A toy dog wags its tail by the nod of its head, and this rod joins the two. The datum is the centre of the front hole.

- Front: a 1.4 mm hole across the dog, through a 2 mm thick horn of the head. It moves 2.4 mm each way.
- Rear: an upright 1.55 mm hole, flared below, in a 1.8 mm thick arm of the tail lever. It lies 92.5 mm back, 8.5 mm left and 5 mm down. The arm tilts by about 16 degrees each way.
- A rib of the body stands 32 mm back, its face 6.2 mm left.
- Force in use: 2 N, push and pull.
- The rod joins the tail lever on the bench. Both then go into the open body from the left.
- It must not work loose, since the skin is sewn shut afterwards. 100,000 a year.

Bending both joints into one piece of wire leaves no pins or clips to lose. At 1.2 mm, stainless wire over the 93 mm run buckles only at about 22 N, against 2 N in use, and it fits both holes with play for their tilt.

The front end is a plain hook that crosses the horn and reaches 2.8 mm beyond it. It needs no lock: the body's rib stands about 0.9 mm beside the wire and stops it from moving out sideways.

The rear end has no such rib, so it locks itself. It goes straight down through the arm, and its 2.6 mm toe is then bent forward underneath. The down leg is 4.2 mm long between the wire's centre lines, which leaves about 0.5 mm below the arm and 0.7 mm above it, so the arm can tilt.

All three bends have the same 1.3 mm radius. The wire bender makes the first two with one tool; the toe is bent on the bench, once the wire is through the arm.

CAD program (CadQuery, mm):

```python
"""Tail wire, drawn where it lies in the dog: x runs back, y to the right and z up from the floor.
The datum, the centre of the front hole, is at (-4, 0, 97.5)."""

import math
import cadquery as cq

HIP_Z = 69
NECK = (-6, HIP_Z + 45)
WIRE_FRONT = (NECK[0] + 2, NECK[1] - 16.5)  # on a horn of the head carrier
TAIL_AT = (88.5, 92.5)
TAIL_ARM = 8.5
WIRE_REAR = (TAIL_AT[0], -TAIL_ARM)  # seen from above
WIRE_D, WIRE_BEND, WIRE_Y, WIRE_RISE, HOOK_FRONT, HOOK_REAR, HOOK_TOE = 1.2, 1.3, -2.7, 1.8, 6.5, 4.2, 2.6


def tail_wire_corners(toe=True):
    """A plain hook across the head carrier's horn, the long run, and a hook down through the tail lever's arm.
    That hook goes in straight, and its toe is bent over after fitting."""
    (x, z), top = WIRE_FRONT, TAIL_AT[1] + WIRE_RISE
    heel = cq.Vector(*WIRE_REAR, top - HOOK_REAR)
    end = [heel, heel - cq.Vector(HOOK_TOE, 0, 0)] if toe else [heel - cq.Vector(0, 0, HOOK_TOE - WIRE_BEND * (2 - math.pi / 2))]
    return [cq.Vector(x, WIRE_Y + HOOK_FRONT, z), cq.Vector(x, WIRE_Y, z), cq.Vector(*WIRE_REAR, top), *end]


corners = tail_wire_corners()

path = cq.Wire.makePolygon(corners).fillet(WIRE_BEND)
wire = cq.Workplane("XZ", origin=corners[0].toTuple()).circle(WIRE_D / 2).sweep(path)

result = wire
```
